- Joins a lift screw's ball nut to the tool shaft beside it, so that the nut lifts the shaft while the shaft turns freely.
- Datum: top of the nut's flange, on the screw's axis; x toward the shaft, z up.
- Nut: 36 mm body rising through the bridge; M4 threads in its flange on a 47 circle at ±60° and ±120°. It must find its own place before it is tightened.
- Shaft, 20 across, at x 85: two angular contact bearings, 17 x 30 x 7, with 30 mm spacers between them. The stack is 44 long and starts at z -18.3.
- A retainer clamps the outer rings from above with four M3 screws on a 37 circle at 45°.
- Load: 540 N along the shaft, so up to 46 N m between the two axes.
- Room: x -24 to 112, y ±33, with a round front: beyond x 70, nothing may lie more than 42 mm from the point x 70, y 0; at the lowest point a motor's cover reaches z -32 under the shaft.
- 1,200 a year.

The two axes must stay parallel over the whole stroke. The nut is loose in its bore and takes its direction from its flange, so the underside that the flange meets must be square to the bearing seat. The block is milled from 6061-T6 plate: the underside is finished first, and the block then stands on it, with its hub in a recess of the fixture, while both bores are machined from above.

The block is 50 mm wide and 28 mm high, 25 at the shaft end. The bearing stack is longer than that, so a 40 mm hub carries the lower bearing down to z -22. It stays 10 mm above the cover at the lowest point. Spread like this, the bearings take 46 N m as 46 / 0.037 = 1,240 N each.

The 30 mm seat is 43.3 mm deep, so the 44 mm stack stands 0.7 mm proud for the retainer. Below it a 26 mm hole passes the shaft and leaves a shoulder.

The nut's bore is 36.5 mm, which gives it 0.5 mm to settle. The section through its screw holes is the weakest: about 13 mm of width by 28 mm, so 46,000 / 1,710 = 27 MPa.

The part in build123d (millimetres):

```python
"""Bridge."""

import math
from collections import namedtuple
from types import SimpleNamespace as Sizes
from build123d import *

OUTER_LINK = 300
SCREW_X = OUTER_LINK - 85
PLAY = 0.05
NIP = 0.7  # a matched pair of outer rings, up to 0.5 under its width, still stands proud of its seat, so that the retainer clamps it
EDGE = 0.4  # lead-in on bores, spigots and shaft ends
PITCH = {3: 0.5, 4: 0.7, 5: 0.8, 6: 1.0, 8: 1.25}
CLEAR = {3: 3.4, 4: 4.5, 5: 5.5, 6: 6.6, 10: 11}
COUNTERBORE = {3: 6.2, 4: 8, 5: 9.5, 6: 11}
Bearing = namedtuple("Bearing", "bore d width")
B7903 = Bearing(17, 30, 7)
BALL_SCREW = Sizes(d=20, root=17, top=658, collar_d=24, collar=8, nut_z=604, flange_d=58, flange_w=44, flange=10, nut_d=36, nut=46, screw_r=23.5)
BRIDGE = Sizes(h=28, step=3, half=25, tail=22.5, corner=5, nose_r=22, bore=26, retainer=3.42, screw_r=18.5, nut_play=0.5,  # the ball nut finds its place before it is tightened
               hub_d=40, hub=22)  # the hub holds the lower bearing, and stays 10 above the motor's cover at the lowest point
SPACERS = Sizes(length=30, inner=(21, B7903.bore + 2 * PLAY), outer=(B7903.d - 2 * PLAY, BRIDGE.bore))  # part the bridge's bearings against the tilting moment
BEARING_SPAN = B7903.width + SPACERS.length
BRIDGE_SEAT = BRIDGE.h - BRIDGE.step - BEARING_SPAN - B7903.width + NIP
HIGH = (Align.CENTER, Align.CENTER, Align.MAX)
Holes = namedtuple("Holes", "name face spots d depth pitch blind head sunk", defaults=(0, False, 0, 0))


def polar(r, angle):
    return r * math.cos(math.radians(angle)), r * math.sin(math.radians(angle))


def circle(r, count, start=0, x=0):
    return [(x + u, v) for u, v in (polar(r, start + 360 * k / count) for k in range(count))]


def above(z):
    return Plane.XY.offset(z)


def below(z):
    """A face that looks down; its spots have the piece's x and minus its y."""
    return Plane((0, 0, z), x_dir=(1, 0, 0), z_dir=(0, 0, -1))


def tapped(name, face, spots, d, depth, blind=False, pitch=None):
    return Holes(name, face, spots, d, depth, pitch or PITCH[d], blind)


def clearance(name, face, spots, screw, depth, sunk=0):
    return Holes(name, face, spots, CLEAR[screw], depth, head=COUNTERBORE[screw] if sunk else 0, sunk=sunk)


def drill(*groups):
    """Cuts groups of holes into the part that is being built."""
    for h in groups:
        with Locations(*[h.face.location * Pos(u, v) for u, v in h.spots]):
            Cylinder(h.d / 2, h.depth, align=HIGH, mode=Mode.SUBTRACT)
            if h.blind:
                Cylinder((h.d - (h.pitch or 0.2)) / 2, h.depth + (2 * h.pitch or 1), align=HIGH, mode=Mode.SUBTRACT)
            if h.head:
                Cylinder(h.head / 2, h.sunk, align=HIGH, mode=Mode.SUBTRACT)


def prism(plane, amount, shape, *sizes, at=((0, 0),), mode=Mode.ADD, taper=0, **more):
    """Extrudes a plain sketch object into the part that is being built."""
    with BuildSketch(plane) as section:
        with Locations(*at):
            shape(*sizes, **more)
    extrude(section.sketch, amount, dir=plane.z_dir, taper=taper, mode=mode)


Seat = namedtuple("Seat", "name face spot d depth edge", defaults=(EDGE,))


def bore(*seats):
    for s in seats:
        with Locations(s.face.location * Pos(*s.spot)):
            Cylinder(s.d / 2, s.depth, align=HIGH, mode=Mode.SUBTRACT)
            if s.edge:
                Cone(s.d / 2, s.d / 2 + s.edge, s.edge, align=HIGH, mode=Mode.SUBTRACT)


SPAN = OUTER_LINK - SCREW_X
BALL_NUT_SPOTS = [polar(BALL_SCREW.screw_r, a) for a in (60, 120, 240, 300)]
BRIDGE_LOW_TOP = BRIDGE.h - BRIDGE.step
BRIDGE_SEATS = [Seat("ball nut bore", above(BRIDGE.h), (0, 0), BALL_SCREW.nut_d + BRIDGE.nut_play, BRIDGE.h),
                Seat("bearing seat", above(BRIDGE_LOW_TOP), (SPAN, 0), B7903.d, BRIDGE_LOW_TOP - BRIDGE_SEAT),
                Seat("shaft way", above(BRIDGE_SEAT), (SPAN, 0), BRIDGE.bore, BRIDGE_SEAT + BRIDGE.hub, 0)]
BRIDGE_HOLES = Sizes(nut=clearance("ball nut screws", above(BRIDGE.h), BALL_NUT_SPOTS, 4, BRIDGE.h),
                     retainer=tapped("retainer", above(BRIDGE_LOW_TOP), circle(BRIDGE.screw_r, 4, 45, SPAN), 3, 8, True))


def bridge_outline():
    b = BRIDGE
    with BuildSketch() as outline:
        with Locations(((SPAN + b.nose_r - b.tail) / 2, 0)):
            Rectangle(SPAN + b.nose_r + b.tail, 2 * b.half)
        fillet(outline.vertices().group_by(Axis.X)[-1], b.nose_r - 4)
        fillet(outline.vertices().group_by(Axis.X)[0], b.corner)
    return outline.sketch


with BuildPart() as bridge:
    extrude(bridge_outline(), BRIDGE.h)
    prism(below(0), BRIDGE.hub, Circle, BRIDGE.hub_d / 2, at=[(SPAN, 0)])
    with Locations((SPAN / 2, 0, BRIDGE_LOW_TOP)):
        Box(2 * SPAN, 3 * BRIDGE.half, BRIDGE.step, align=(Align.MIN, Align.CENTER, Align.MIN), mode=Mode.SUBTRACT)
    bore(*BRIDGE_SEATS)
    drill(*vars(BRIDGE_HOLES).values())

result = bridge.part
```
